On each side of a forklift truck's chassis, two upright plates run lengthwise, 104 mm apart. The mast loads the inner one; the outer one leads to the counterweight. A link between them must carry the mast's moment across, so that the floor plate below isn't twisted.

- Torque about the cross axis: 8 kN·m, with the load fully to one side.
- Datum: the floor plate's top and the front face of the bulkhead behind; distances run forwards.
- The inner plate's front edge is at 114 mm.
- The outer plate is 275 mm high as far as 70 mm, then slopes down to 175 mm at 116 mm.
- Between the plates, the floor plate ends at 8 mm, and the bulkhead reaches down only to 175 mm above it. Below that the back is open for welding until the load wheel is fitted.
- A hose fitting crosses 222 mm above the floor plate.
- A brake lead passes through both plates, 56 mm forwards and 113 mm up, in 14 mm holes. Its way must stay open.
- 80 a year.

Torque between two plates calls for a closed section. A rectangular hollow section of 80 × 200 × 8 mm encloses 72 × 192 mm at mid-wall, so the shear stress is 8 kN·m / (2 × 13,800 mm² × 8 mm) = 36 MPa. The same section slit along its length would see over 700 MPa.

S355 is the usual grade for such sections. The piece is sawn to 104 mm, the gap between the plates, and its square ends are welded to both, and its foot to the floor plate. There is nothing else to machine.

It stands on the floor plate with its 200 mm side upright, below the hose fitting. Placed from 16 to 96 mm in front of the bulkhead, it stays inside both plates' outlines. The brake lead runs through the hollow, so it needs no hole in the section's walls.

CAD program (build123d, mm):

```python
"""Cheek box. It joins the inner plate (cheek) and the outer one (side wall), so that the mast's moment does not twist the floor between them.

Here z runs from the inner plate to the outer one, and y is upright. The origin is the section's centre at the inner plate,
56 mm in front of the bulkhead and 100 mm above the floor plate.
"""

from build123d import *

WALL_Y = 435
CHEEK_Y = 321
CHEEK_T = 10
BOX = (80, 200)
BOX_T = 8
BOX_R = 16
CUT = Mode.SUBTRACT


def opening(centre, length, width, r, mode=CUT):
    with Locations(centre):
        RectangleRounded(length, width, r, mode=mode)


with BuildPart() as box:
    with BuildSketch():
        RectangleRounded(*BOX, BOX_R)
        opening((0, 0), BOX[0] - 2 * BOX_T, BOX[1] - 2 * BOX_T, BOX_R - BOX_T)
    extrude(amount=WALL_Y - CHEEK_Y - CHEEK_T)

result = box.part
```
